This part closes the forearm of a robot hand and carries the wrist; 200 are needed a year. With z from the arm flange, it stands on a plate of 69 x 85 mm at z 218.5, held by M3 screws at (±13.5, ±33.5) and 3 mm dowels at (13.5, 39) and (-13.5, -39). The wrist axis runs along x at z 269. Its two needle bearings are 10 mm outside and 6 mm long, and the hand between them is 59.8 mm wide with its washers. The hand bends 60° each way. Just beyond that it must be stopped by its lower edges, which lie 10 mm either side of the axis and 0.5 mm below it, at x 24 to 29. Inside, a servo reaches up to z 241, and 32 tubes rise through an opening of about 47 x 49 mm. A gear carrier at x -33.5 is tied on by two M4 screws, at (y, z) = (11.5, 243) and (-0.5, 238.5), give or take 0.3 mm. The carrier is 4 mm thick and rises to z 251 near y 3.5. A comb for the tubes is screwed up against the roof at z 242 by two M2.5 screws at (26.7, ±8), and its hood rises over the gears through a second window, from x -29.8 and from y -11.9 to 21.3. A cap shuts each bearing, on two M2 screws 9.3 mm either side of the axis. The pivot beside the gears may see 450 N from their teeth. When the wrist's full 5.0 N m drives the hand against its stop, the edge stands only 4.4 mm to the side of the axis, so the stop bears 1140 N. Nine tenths of that, 1030 N, pulls the pivot beside the stop upward.

Both bearing bores must share one axis, so cap and lugs are one piece, milled from 6061. The lugs stand 60 mm apart, 7.5 mm thick and 24 mm wide, which leaves 7 mm beside each 10 mm bore. At the neck, 13.5 mm below the axis, 450 N gives 450 x 13.5 / 720 mm³ = 8.4 MPa. The lug beside the gears is hollowed to 4 mm up to z 251.3, to let their carrier in. Taken as 4 mm thick right across its 26 mm there, it bears 450 x 17.7 / 451 mm³ = 18 MPa. The weakest place is the crown, cut flat 6.7 mm above the axis, which leaves 1.7 mm over the bore. As a beam built in at both ends, it is bent in the middle by the stop's 1030 N with 1030 x 10 / 24 = 429 N mm on 3.6 mm³, or 119 MPa, and the spreading of the bore adds 1030 / π / 12.8 mm² = 26 MPa. That makes 145 MPa against a yield of about 240 MPa, so the lugs hold, and the bearing sets the size and not the load. The feet flare out with an 8 mm radius.

The body narrows from 85 to 53 mm in y and widens from 69 to 75 mm in x, to bring the lugs outside the hand. Its room is cut from below in four steps that follow the slopes. A block beside one lug, 22 mm wide and topped at z 260, meets the hand's edge just past 60°. The M4 screws sit in a slanted slot, which lets them clamp the carrier where it stands and not force it. A slot of 4.3 mm would give the screws only 0.15 mm either way across it, and a 7.4 mm counterbore would give their 7 mm heads 0.2 mm, where 0.3 mm is needed. So the slot is 4.8 mm wide and its counterbore 8 mm, which give 0.4 and 0.5 mm and leave the heads 1.1 mm to bear on at each side. The M3 heads lie in counterbores in the slopes.

CAD program (CadQuery, mm):

```python
"""Tapered cap. The cap with both wrist lugs and the stop block."""

import cadquery as cq
from math import acos, asin, atan2, cos, degrees, hypot, radians, sin

BOTH = (1, -1)
PITCH = {1.6: 0.35, 2: 0.4, 2.5: 0.45, 3: 0.5, 4: 0.7}
CLEAR = {1.6: 1.8, 2: 2.4, 2.5: 2.9, 3: 3.4}
CAP_HEAD = {2: 3.8, 2.5: 4.5, 3: 5.5, 4: 7}  # ISO 4762
BOND, LEAD_IN = 0.02, 0.3  # play for retaining compound in reamed seats; chamfer at their mouths
ARM_X, ARM_Y, ARM_R = 34.5, 42.5, 10
BAND_TOP = 218.5
WRIST_Z, SLOPE_Z, FLARE_Z, CAP_TOP, CAP_X, CAP_Y = 269, 224, 245, 247.5, 37.5, 26.5
CAP_SCREW_X, CAP_SCREW_Y, CAP_BORE, CAP_BORE_RIM = 13.5, 33.5, 7, 0.5
CAP_PANEL, CAP_BLEND, CAP_DOWEL, CAP_DOWEL_Y = 0.5, 1, (3, 6), 39  # the raised panel on each slope; the top's rounded edge; two dowels
CAP_ROOM_X, CAP_ROOM_Z, CAP_ROOF = 33, 237.5, 242
CAP_ROOMS = ((40.2, 224), (35.2, 231), (30.8, CAP_ROOM_Z), (27.6, CAP_ROOF))  # half width and height of each step
LUG_IN, LUG_R, LUG_TOP, LUG_FLARE = 30, 12, 6.7, 8
STOP_IN, STOP_Y, STOP_TOP, STOP_SLOT, STOP_FOOT = 24, 11, 260, (7, 253), (14, 249.5)
PIVOT_SCREW_Y = 9.3
NEEDLE = (6, 10, 6)
COMB_X = (-23.2, 23.5)
COMB_HALF = 24.5
COMB_SCREW = (26.7, 8)
HOOD_WINDOW = (4.7, 33.6)
SLOT_ENDS = ((12.2, 243.3), (-9, 235.3))
SLOT_FLOOR = -36
SLIDE_X = (-33.5, -29.5)
MODULE = 0.6
WHEEL_TEETH = 42
IDLER_TEETH = 35
PINION_TEETH = 20
WHEEL_R, IDLER_R, PINION_R = (MODULE * n / 2 for n in (WHEEL_TEETH, IDLER_TEETH, PINION_TEETH))
PINION_AT = (10, 231)
PINION_WAY, PINION_SPAN = degrees(atan2(PINION_AT[1] - WRIST_Z, PINION_AT[0])), hypot(PINION_AT[0], PINION_AT[1] - WRIST_Z)
IDLER_SPAN = WHEEL_R + IDLER_R
IDLER_WAY = PINION_WAY - degrees(acos((IDLER_SPAN**2 + PINION_SPAN**2 - (IDLER_R + PINION_R) ** 2) / (2 * IDLER_SPAN * PINION_SPAN)))
IDLER_AT = (IDLER_SPAN * cos(radians(IDLER_WAY)), WRIST_Z + IDLER_SPAN * sin(radians(IDLER_WAY)))
X = cq.Vector(1, 0, 0)
Z = cq.Vector(0, 0, 1)


def level(z):
    return cq.Workplane("XY", origin=(0, 0, z))


def block(x, y, z, width, length, height, r):
    """Upright block with rounded corners, standing on the middle of its base."""
    return level(z).center(x, y).rect(width, length).extrude(height).edges("|Z").fillet(r)


def holes(part, points, way, d, depth):
    for p in points:
        part = part.cut(cq.Solid.makeCylinder(d / 2, depth, cq.Vector(*p), way))
    return part


def tapped(part, points, way, d, depth):
    """Blind threads, with the tap drill running on below them."""
    part = holes(part, points, way, d, depth)
    return holes(part, points, way, d - PITCH[d], depth + 2.5 * PITCH[d])


def lead_in(part, points, way, d, width=LEAD_IN):
    for p in points:
        part = part.cut(cq.Solid.makeCone(d / 2 + width, d / 2, width, cq.Vector(*p), way))
    return part


def dowel_holes(part, points, way, d, depth):
    return holes(part, points, way, d + BOND, depth)


def quad(x, y):
    return [(sx * x, sy * y) for sx in BOTH for sy in BOTH]


def cap_dowels():
    return [(s * CAP_SCREW_X, s * CAP_DOWEL_Y, BAND_TOP) for s in BOTH]


flare_y = ARM_Y - (ARM_Y - CAP_Y) * (FLARE_Z - SLOPE_Z) / (CAP_TOP - SLOPE_Z)
(y0, z0), (y1, z1) = SLOT_ENDS

rows = ((BAND_TOP, ARM_X, ARM_Y), (SLOPE_Z, ARM_X, ARM_Y), (FLARE_Z, CAP_X, flare_y), (CAP_TOP, CAP_X, CAP_Y))
sections = [
    cq.Sketch().rect(2 * x, 2 * y).vertices().fillet(ARM_R).reset().moved(cq.Location(cq.Vector(0, 0, z)))
    for z, x, y in rows
]
part = cq.Workplane("XY").placeSketch(*sections).loft(ruled=True)
part = part.faces(">Z").edges().fillet(CAP_BLEND)

# a raised panel with bevelled sides lies between the rounded corners
run = cq.Vector(0, ARM_Y - CAP_Y, CAP_TOP - SLOPE_Z)
slope, top = cq.Plane(origin=(0, -ARM_Y, SLOPE_Z), xDir=X, normal=X.cross(run)), run.Length - CAP_BLEND
panel = (
    cq.Workplane(slope)
    .polyline([(ARM_R - ARM_X, 0), (ARM_X - ARM_R, 0), (CAP_X - ARM_R - 0.5, top), (0.5 + ARM_R - CAP_X, top)])
    .close()
    .extrude(CAP_PANEL, taper=45)
    .intersect(cq.Workplane("XY").box(2 * CAP_X, 2 * ARM_Y, CAP_TOP, centered=(True, True, False)))
)
part = part.union(panel).union(panel.rotate((0, 0, 0), (0, 0, 1), 180))

diagonal = cos(radians(45))
crown = asin(LUG_TOP / LUG_R)
lugs = (
    cq.Workplane("YZ", origin=(-CAP_X, 0, 0))
    .moveTo(0, FLARE_Z)
    .lineTo(LUG_R + LUG_FLARE, FLARE_Z)
    .lineTo(LUG_R + LUG_FLARE, CAP_TOP)
    .threePointArc(
        (LUG_R + LUG_FLARE * (1 - diagonal), CAP_TOP + LUG_FLARE * (1 - diagonal)),
        (LUG_R, CAP_TOP + LUG_FLARE),
    )
    .lineTo(LUG_R, WRIST_Z)
    .threePointArc(
        (LUG_R * cos(crown / 2), WRIST_Z + LUG_R * sin(crown / 2)),
        (LUG_R * cos(crown), WRIST_Z + LUG_TOP),
    )
    .lineTo(0, WRIST_Z + LUG_TOP)
    .close()
    .extrude(2 * CAP_X)
    .mirror("XZ", union=True)
)
for stop, top in ((0, WRIST_Z + LUG_TOP), (STOP_Y, STOP_TOP), STOP_FOOT):
    height = top - FLARE_Z
    plan = block(0, 0, FLARE_Z, 2 * CAP_X, 2 * CAP_Y, height, ARM_R)
    plan = plan.cut(level(FLARE_Z).rect(2 * LUG_IN, 2 * CAP_Y).extrude(height))
    if stop:
        plan = plan.union(level(FLARE_Z).center((STOP_IN + LUG_IN) / 2, 0).rect(LUG_IN - STOP_IN, 2 * stop).extrude(height))
        inner = cq.selectors.BoxSelector((LUG_IN - 0.3, -stop - 0.3, FLARE_Z), (LUG_IN + 0.3, stop + 0.3, top))
        plan = plan.edges("|Z").edges(inner).fillet(3.1)
    part = part.union(plan.intersect(lugs))
part = part.cut(
    level(STOP_SLOT[1])
    .center(LUG_IN - 0.2 - STOP_SLOT[0], 0)
    .slot2D(2 * STOP_SLOT[0], STOP_SLOT[0])
    .extrude(STOP_TOP - CAP_TOP)
)

# the room for the wrist servo, the gears and the tubes
for y, z in CAP_ROOMS:
    height = z - BAND_TOP
    bosses = (
        level(BAND_TOP)
        .pushPoints(quad(CAP_SCREW_X, CAP_SCREW_Y + 5))
        .slot2D(10 + CAP_BORE + 3, CAP_BORE + 3, 90)
        .extrude(height)
    )
    room = block(0, 0, BAND_TOP, 2 * CAP_ROOM_X, 2 * y, height, ARM_R - 2).cut(bosses)
    outline = room.faces("<Z").wires().val().offset2D(-4.2)[0].offset2D(4.2)[0]
    part = part.cut(cq.Solid.extrudeLinear(outline, [], cq.Vector(0, 0, height)))
for y, length, top in ((3.3, 35.6, CAP_TOP - 0.9), (IDLER_AT[0], 17.8, IDLER_AT[1] + 5.1)):  # for the gear carrier
    part = part.cut(block(SLIDE_X[0] + 9.6 / 2, y, BAND_TOP, 9.6, length, top - BAND_TOP, 3.2))

# the comb's window, and its hood's beside it
part = part.cut(
    block(sum(COMB_X) / 2, 0, CAP_ROOF, COMB_X[1] - COMB_X[0] + 0.2, 2 * COMB_HALF + 0.2, CAP_TOP - CAP_ROOF, 3.2)
)
part = part.cut(block(-LUG_IN + 14 / 2, HOOD_WINDOW[0], CAP_ROOF, 14, HOOD_WINDOW[1], CAP_TOP - CAP_ROOF, 3.2))
part = tapped(part, [(COMB_SCREW[0], s * COMB_SCREW[1], CAP_ROOF) for s in BOTH], Z, 2.5, 5)

cap_screws = [(x, y, SLOPE_Z) for x, y in quad(CAP_SCREW_X, CAP_SCREW_Y)]
part = holes(part, cap_screws, Z, CAP_BORE, CAP_TOP - SLOPE_Z)
part = part.edges("%ELLIPSE").filter(lambda e: abs(e.Center().y) > CAP_Y).chamfer(CAP_BORE_RIM)
part = dowel_holes(part, cap_dowels(), Z, CAP_DOWEL[0], CAP_DOWEL[1] / 2 + 0.3)
part = holes(part, cap_screws, Z * -1, CLEAR[3], SLOPE_Z - BAND_TOP)

# the slot for the two screws that tie the gear carrier to the cap, wide enough not to force it; it is cut 0.5 further in, through the pocket's round corner
for width, x in ((CAP_HEAD[4] + 1, SLOT_FLOOR), (4.8, SLIDE_X[0] + 0.5)):
    part = part.cut(
        cq.Workplane("YZ", origin=(-CAP_X, (y0 + y1) / 2, (z0 + z1) / 2))
        .slot2D(hypot(y0 - y1, z0 - z1) + width, width, degrees(atan2(z0 - z1, y0 - y1)))
        .extrude(x + CAP_X)
    )
for s in BOTH:
    part = holes(part, [(s * CAP_X, 0, WRIST_Z)], X * -s, NEEDLE[1], CAP_X - LUG_IN)
    part = lead_in(part, [(s * CAP_X, 0, WRIST_Z)], X * -s, NEEDLE[1])
    part = tapped(part, [(s * CAP_X, y * PIVOT_SCREW_Y, WRIST_Z) for y in BOTH], X * -s, 2, 4.8)

result = part
```
